- An index finger moves this piece up and down. The servo behind it reads the angle, and a distant gripper copies it.
- Datum: the servo's shaft axis at the middle of its case; x forward, y left, z up, with the trigger squeezed. From there it swings 110° upward.
- It is carried on the left only, by a disc Ø19.95 whose face lies at y 18.5: four M3 threads on Ø14 at 45°, and a centre screw head Ø4.5 x 1.3. Its four screws are M3 x 6 with small heads, Ø5 x 1.7.
- The case's corners sweep 14.5 from the axis.
- A fixed wall on the left, out to y 24, slopes past below the axis, 11.3 from it at the nearest. Its front end is at x 14.4.
- Another fixed wall stands behind the axis, with its face at x -12.5 and its top at z 9.3. The piece swings up in front of it.
- The handle's top lies at z -35. A block 16 wide rises to z -28 as far as x 20.4.
- The finger works at y 0 and lifts with 30 N at x 33.
- Indoor use, 5,000 a year, no tooling money.

The finger pulls in the middle, but the only support is a disc 18.5 mm to the left. Lifting gives 30 x 0.033 = 1.0 N m about the shaft and 30 x 0.0185 = 0.56 N m that tips the piece on its disc.

- The cheek is 5 mm thick, and 6.6 mm over the disc, so the small screw heads lie sunk. Its hub radius of 10.6 mm passes the fixed wall by 0.7 mm.
- Two bars carry the loop across. They start 15.5 mm ahead of the axis, at least 1 mm outside the sweep of the servo's corners. A thin brace ties them at the cheek.
- The loop is 12 mm wide with rounded edges. It surrounds the finger, which can push up or pull down. A 1.3 mm web closes it behind.
- A groove with a flared mouth lets the cheek slide over the centre screw's head.

It is a PLA filament print, which needs no tool. It lies on its cheek, so the pad for the disc is a top face, and supports hold up the loop.

The part in build123d (millimetres):

```python
"""Trigger."""

import math
from functools import cache
from build123d import *

PAN_SERVO_Z = 46.3
HORN_FACE = 18.5
CENTRE_HEAD_D, CENTRE_HEAD_H = 4.5, 1.3  # the centre screw's head is small and low, so that the cheek slides over it
HORN_PCD = 14
HORN_HOLES = [(HORN_PCD / 2 * math.cos(math.radians(a)), HORN_PCD / 2 * math.sin(math.radians(a))) for a in (45, 135, 225, 315)]
M3_CLEAR, M3_BORE, M3_FLOOR = 3.2, 6.1, 3.6  # the floors under the screws' heads
HEAD_SLOT, HEAD_DEEP = CENTRE_HEAD_D + 0.4, CENTRE_HEAD_H + 0.3
HEAD_GROOVE = [(HEAD_SLOT / 2, 0), (HEAD_SLOT / 2, HEAD_DEEP / 2), ((HEAD_SLOT - HEAD_DEEP) / 2, HEAD_DEEP)]  # half width at each depth
GROOVE_FLARE = [(-7, 1), (-16, 1.9)]  # from x to x the groove's mouth widens by these factors
JAW_FLOOR = 3.2
JAW_BORE = 5.4
TRIGGER_R, TRIGGER_BACK = 10.6, 19.5  # its hub, and the slope in degrees of the one face that runs over cheek, bar and loop
TRIGGER_IN, TRIGGER_OUT = HORN_FACE + 1.6, HORN_FACE + 6.6  # its cheek, in whole layers
TRIGGER_EDGE, TRIGGER_PAD, BAR_R = 1, 9.7, 1.3
TRIGGER_BAR, TRIGGER_ROOF, TRIGGER_HOLLOW, TRIGGER_KNEE = (15.5, 22), -3.6, 18, -16
LOOP_HALF, LOOP_EDGE, LOOP_BROW = 6, 1.7, 43
LOOP_OUT = [(49, -22, 15), (37, -33.5, 8.5)]  # x, z, radius
LOOP_EYE = [(36, -27.5, 5), (43.5, -20.5, 8), (40, -8.5, 6), (25, TRIGGER_ROOF, 10)]
LIP_X, LIP_Z, LIP_R = 14.5, (-22.5, -15.3), 2.3  # the loop's lower arm ends in a round lip
WEB_BACK, WEB_T, WEB_ROWS = 14.8, 1.3, ((7, 2.3), (4, -19))  # the thin web that closes the loop; half width at each height
BRACE = [(12.5, TRIGGER_ROOF + 1), (17, -19)]  # y, z: the free edge of the brace between the bars
ALONG_Y = (0, 1, 0)


def side(y):
    """A sketch plane at y, seen from the right: x forward, z up."""
    return Plane.XZ.offset(-y)


def outline(points, plane=Plane.XY, corners=None):
    """A polygon; corners gives a radius for all of them, or a radius for each point named."""
    if sum(a[0] * b[1] - b[0] * a[1] for a, b in zip(points, [*points[1:], points[0]])) < 0:
        points = points[::-1]
    with BuildSketch() as s:
        Polygon(*points, align=None)
        for point, radius in (corners.items() if isinstance(corners, dict) else [(p, corners) for p in points if corners]):
            fillet(s.vertices().sort_by_distance((*point, 0))[0], radius)
    return plane * s.sketch


def rounded_outline(rows, plane=Plane.XY):
    """A polygon from rows (x, y, radius of that corner)."""
    return outline([row[:2] for row in rows], plane, {row[:2]: row[2] for row in rows if row[2]})


def on_line(a, b, x):
    return x, a[1] + (b[1] - a[1]) * (x - a[0]) / (b[0] - a[0])


def sloped(radius, angle, x):
    """The height at x of a face that leaves a hub at a tangent and falls at this angle."""
    return radius / math.cos(math.radians(angle)) - x * math.tan(math.radians(angle))


def tangent_point(radius, angle):
    return radius * math.sin(math.radians(angle)), radius * math.cos(math.radians(angle))


def teardrop(d, tip, plane):
    """A lying hole's section, with its point toward the top of the print; a plain circle if tip is None."""
    with BuildSketch() as s:
        Circle(d / 2)
        if tip is not None:
            Rectangle(d / 2, d / 2, rotation=tip - 45, align=Align.MIN)
    return plane * s.sketch


def seat(origin, x, z):
    return Location(Plane(origin=origin, x_dir=x, z_dir=z))


HORN_SEATS = [
    seat((0, 0, PAN_SERVO_Z), (1, 0, 0), (0, 0, 1)),
    *[seat((0, 0, 0), (1, 0, 0), (0, -1, 0))] * 3,
    seat((-HORN_FACE, 0, 0), (0, 0, 1), (1, 0, 0)),
    seat((0, 0, 0), (1, 0, 0), (0, 1, 0)),
]


@cache
def horn_bores(splined, tip=None, floor=M3_FLOOR, bore=M3_BORE):
    """Four counterbored M3 holes; over a splined horn also the way for its centre screw and driver."""
    with BuildPart() as bores:
        for x, y in HORN_HOLES:
            face = Plane(origin=(x, y, HORN_FACE))
            extrude(teardrop(M3_CLEAR, None, face), floor)
            extrude(teardrop(bore, tip, face.offset(floor)), 14)
        if splined:
            extrude(teardrop(M3_CLEAR, None, Plane.XY.offset(HORN_FACE)), 18)
            # The cheek slides over the centre screw's head along a groove with a flared mouth and 0.2 of play a side
            head = [(0, HORN_FACE), *((r, HORN_FACE + z) for r, z in HEAD_GROOVE), (0, HORN_FACE + HEAD_DEEP)]
            revolve(outline(head, Plane.XZ), Axis.Z)
            groove = [*head[1:-1], *((-r, z) for r, z in reversed(head[1:-1]))]
            loft([outline([(y * wider, z) for y, z in groove], Plane.YZ.offset(x)) for x, wider in ((0, 1), *GROOVE_FLARE)], ruled=True)
    return bores.part


near, far = TRIGGER_BAR
top = lambda x: (x, sloped(TRIGGER_R, TRIGGER_BACK, x))
heel, lip = ((LIP_X, z) for z in LIP_Z)
sole, floor = on_line(heel, LOOP_OUT[-1], far), on_line(lip, LOOP_EYE[0], far)
loop = [(*top(near), 0), (*top(LOOP_BROW), 2.5), *LOOP_OUT, (*heel, LIP_R), (*lip, LIP_R), *LOOP_EYE, (near, TRIGGER_ROOF, 2)]
upper = [loop[0], (*top(far), BAR_R), (far, TRIGGER_ROOF, BAR_R), loop[-1]]
lower = [(*on_line(lip, floor, near), 1.6), (*floor, BAR_R), (*sole, BAR_R), (*on_line(heel, sole, near), BAR_R)]
cheek = [(*tangent_point(TRIGGER_R, TRIGGER_BACK), 0), *upper[1:3], (TRIGGER_HOLLOW, TRIGGER_ROOF, 1.5), (*on_line(lip, floor, TRIGGER_HOLLOW), 3),
         *lower[1:], (near, TRIGGER_KNEE, 2), (*tangent_point(-TRIGGER_R, TRIGGER_BACK), 0)]
blend = TRIGGER_IN - HORN_FACE
with BuildPart() as trigger:
    # The cheek on the horn: round edges outside, a hollow-fronted leg, and a relief that blends into the horn's pad and the leg.
    with BuildSketch(side(HORN_FACE)):
        Circle(TRIGGER_R)
        add(rounded_outline(cheek))
    extrude(amount=TRIGGER_OUT - HORN_FACE, dir=ALONG_Y)
    fillet(trigger.faces().sort_by(Axis.Y)[-1].edges(), TRIGGER_EDGE)
    with BuildPart(mode=Mode.SUBTRACT):
        extrude(rounded_outline([(-20, 0, 0), (near, 0, 0), (near, TRIGGER_IN, blend), (-20, TRIGGER_IN, 0)]), 40, both=True)
        pad = [(0, 0, 0), (TRIGGER_PAD, 0, 0), (TRIGGER_PAD, TRIGGER_IN, blend), (20, TRIGGER_IN, 0), (20, TRIGGER_OUT, 0), (0, TRIGGER_OUT, 0)]
        revolve(rounded_outline(pad), Axis.Y, mode=Mode.SUBTRACT)
    # Two bars, braced at the leg, reach across to the finger loop.
    for bar in (upper, lower):
        extrude(rounded_outline(bar, side(LOOP_HALF / 2)), HORN_FACE - LOOP_HALF / 2, dir=ALONG_Y)
    extrude(outline([*BRACE, *((HORN_FACE, z) for _, z in reversed(BRACE))], Plane.YZ.offset(near)), WEB_T, dir=(1, 0, 0))
    # The loop is a hook with round edges, whose lower arm ends in a lip; a thin web, set back behind the finger, closes it.
    with BuildPart():
        extrude(rounded_outline(loop, Plane.XZ), LOOP_HALF, both=True)
        fillet([e for f in faces().filter_by(Axis.Y) for e in f.edges()], LOOP_EDGE)
    extrude(outline([*WEB_ROWS, *((-y, z) for y, z in reversed(WEB_ROWS))], Plane.YZ.offset(WEB_BACK)), WEB_T, dir=(1, 0, 0))
    add(HORN_SEATS[5] * horn_bores(True, None, JAW_FLOOR, JAW_BORE), mode=Mode.SUBTRACT)

result = trigger.part
```
